Minus has to get from one leg of a small robot to a bare cross wire further forward, under the belly and past another live wire. The joints are soldered by hand from below. We need 20 a year.

Coordinates start at the middle of the body's underside.
- From: a leg of 0.6 mm square wire, 6.65 mm back and 3.8 mm right.
- To: a 0.45 mm wire that lies across the body, 4.0 mm ahead and 1.5 mm down.
- In the way: a bare motor wire, 1.5 mm down. It runs forward 0.55 mm left of centre, and turns right across your path 1.5 mm ahead of the origin.
- Also near: a resistor 2.4 mm thick lies lengthwise, 1.85 mm right of centre and 3 mm down. Its bare rear lead runs straight on at that depth, to 8.7 mm behind the origin, and so crosses your path near the leg.

The current is at most 70 mA. Allow 1 mm of air where bare wires cross. The table is 9 mm below the underside.

The motor wire closes off the level at which both ends lie, so the wire has to dive under it. I use the same depth as the cross wire, 1.5 mm, at the leg, and 3 mm for the passage. With 0.45 mm wire that leaves 1.05 mm of air at the crossing, and almost 6 mm to the table.

The wire starts across the front face of the leg, 0.7 mm beyond the leg's middle, and runs inward. It stays at that level until it has passed over the resistor's rear lead, again with 1.05 mm of air. It then slopes down over 1.3 mm and goes forward 0.1 mm right of centre, about 0.3 mm clear of the resistor's body. Over the last 1.3 mm it climbs again and turns left, to lie right under the cross wire for about 1.3 mm. A lap of that length solders firmly from below and needs no hook.

Tinned copper carries 70 mA with ease; the thickness is there for stiffness. The bends have a 0.8 mm radius, formed on the wire bender.

CAD program (build123d, mm):

```python
"""Ground wire."""

from build123d import *

PITCH = 2.54
ROW_Y = 7.62 / 2
POSITIONS = 8
CHASSIS_H, DECK_H = 3.2, 3.4
DECK_TOP = CHASSIS_H + DECK_H
DECK_SHIFT = 0.4  # the deck's contacts stand ahead of the posts
SOCKET_L = 10.2
SOCKET_H = 4.5
POST = 0.6  # the stock square wire nearest to a wire-wrap post's 0.64
CLIP_L = 1.7
CLIP_T = 0.25
TAIL_L = 2.5
TAIL_W = 0.5
WIRE_D = 0.45
WIRE_R = 0.8
UPPER_Z, LOWER_Z = -1.5, -3  # the levels at which the bare wires pass under the chassis: 1 mm of air where two cross
LEFT_RUN_Y, RIGHT_RUN_Y, GROUND_RUN_Y, GROUND_TURN_Y = 2, 0.55, -0.1, -1.1  # and their lanes
SIDE_Y, RISER_X, LOOP_X = 5.9, -11.3, -15.6  # the receiver's wires pass beside and behind the chip socket
LAP, OVERRUN, RAMP = 2, 0.7, 1.3  # of a soldered end along another wire, beyond a post, and from level to level
FILTER_Z = -4.8
FILTER_TURN_Y = -3.5


def pocket_x(position):
    return (position - (POSITIONS + 1) / 2) * PITCH


def post_x(position):
    return pocket_x(position) - CLIP_L / 2 + CLIP_T + POST / 2


def contact_x(position):
    """Positions 0 and -1 are the chip socket's overhanging ones."""
    return pocket_x(position) + DECK_SHIFT


SOCKET_X = contact_x(0.5)
SOCKET_TOP = DECK_TOP + SOCKET_H
REAR_X = SOCKET_X + SOCKET_L / 2
FOLD_X = REAR_X - WIRE_D / 2  # the receiver's leads turn down here, outboard of the chip's pins; with the cells out it folds forward, and frees the chip
ON_POST = (POST + WIRE_D) / 2  # from a post's middle to that of a wire that lies against it
ON_TAIL = (TAIL_W + WIRE_D) / 2
PAST = ROW_Y + OVERRUN  # a wire's end, just beyond its post
FILTER_X = post_x(2) + ON_POST
CROSS_X = post_x(6) + ON_POST
LAP_Z = UPPER_Z - WIRE_D  # of the ends that lie under the cross wire
ROOT_Z, END_Z = DECK_TOP - TAIL_L / 3, DECK_TOP - TAIL_L * 0.7  # two levels on the overhanging tails
INNER_TAIL_X, OUTER_TAIL_X = contact_x(0) - ON_TAIL, contact_x(-1) - ON_TAIL
FEED_X, TURN_X, RISE_X, LOOP_Z = post_x(5) + ON_POST, post_x(1.35), FOLD_X - WIRE_D, DECK_TOP + SOCKET_H / 2
WIRES = {
    # chip pin 3 to pin 5, under the overhang
    "pin_link": [(INNER_TAIL_X, PAST, ROOT_Z), (INNER_TAIL_X, PAST - LAP, ROOT_Z), (contact_x(-1) + ON_TAIL, LAP - PAST, ROOT_Z), (contact_x(-1) + ON_TAIL, -PAST, ROOT_Z)],
    # pin 5 to left leg 5
    "left_output_wire": [(OUTER_TAIL_X, -PAST, END_Z), (OUTER_TAIL_X, LEFT_RUN_Y / 2, END_Z), (INNER_TAIL_X, LEFT_RUN_Y, UPPER_Z), (FEED_X, LEFT_RUN_Y, UPPER_Z), (FEED_X, PAST, UPPER_Z)],
    # pin 6 to right leg 1, which is pin 7, and on to right leg 5
    "right_output_wire": [(INNER_TAIL_X, -ROW_Y, ROOT_Z), (INNER_TAIL_X, -ROW_Y, CHASSIS_H), (INNER_TAIL_X, ON_POST - ROW_Y, UPPER_Z), (TURN_X, ON_POST - ROW_Y, UPPER_Z),
                          (TURN_X, RIGHT_RUN_Y, UPPER_Z), (FEED_X, RIGHT_RUN_Y, UPPER_Z), (FEED_X, -PAST, UPPER_Z)],
    # right leg 2 to the cross wire
    "ground_wire": [(FILTER_X, -PAST, UPPER_Z), (FILTER_X, GROUND_TURN_Y, UPPER_Z), (FILTER_X + RAMP, GROUND_RUN_Y, LOWER_Z), (CROSS_X - RAMP, GROUND_RUN_Y, LOWER_Z),
                    (CROSS_X, GROUND_RUN_Y, LAP_Z), (CROSS_X, LAP, LAP_Z)],
    # between both legs 6
    "cross_wire": [(0, -PAST, 0), (0, PAST, 0)],
    # leg 7 to leg 8
    "leg_link": [(-OVERRUN, 0, 0), (PITCH + OVERRUN, 0, 0)],
    # filter resistor to the receiver's supply
    "supply_wire": [(FILTER_X - OVERRUN, FILTER_TURN_Y, FILTER_Z - WIRE_D), (FILTER_X - OVERRUN - LAP, FILTER_TURN_Y, FILTER_Z - WIRE_D), (RISER_X, SIDE_Y, LOWER_Z),
                    (RISER_X, SIDE_Y, LOOP_Z), (RISE_X, SIDE_Y, LOOP_Z), (RISE_X, SIDE_Y, SOCKET_TOP + LAP)],
    # pin 4 round the rear of the chip socket to the receiver's output
    "signal_wire": [(OUTER_TAIL_X, ROW_Y - OVERRUN, ROOT_Z), (OUTER_TAIL_X, SIDE_Y, ROOT_Z), (LOOP_X, SIDE_Y, LOOP_Z), (LOOP_X, -SIDE_Y, LOOP_Z), (RISE_X, -SIDE_Y, LOOP_Z), (RISE_X, -SIDE_Y, SOCKET_TOP + LAP)],
}
corners = WIRES["ground_wire"]
radius = WIRE_R

with BuildPart() as wire:
    with BuildLine() as path:
        if len(corners) > 2:
            FilletPolyline(*corners, radius=radius)
        else:
            Line(*corners)
    with BuildSketch(Plane(corners[0], z_dir=Vector(corners[1]) - Vector(corners[0]))):
        Circle(WIRE_D / 2)
    sweep(path=path.line)

result = wire.part
```
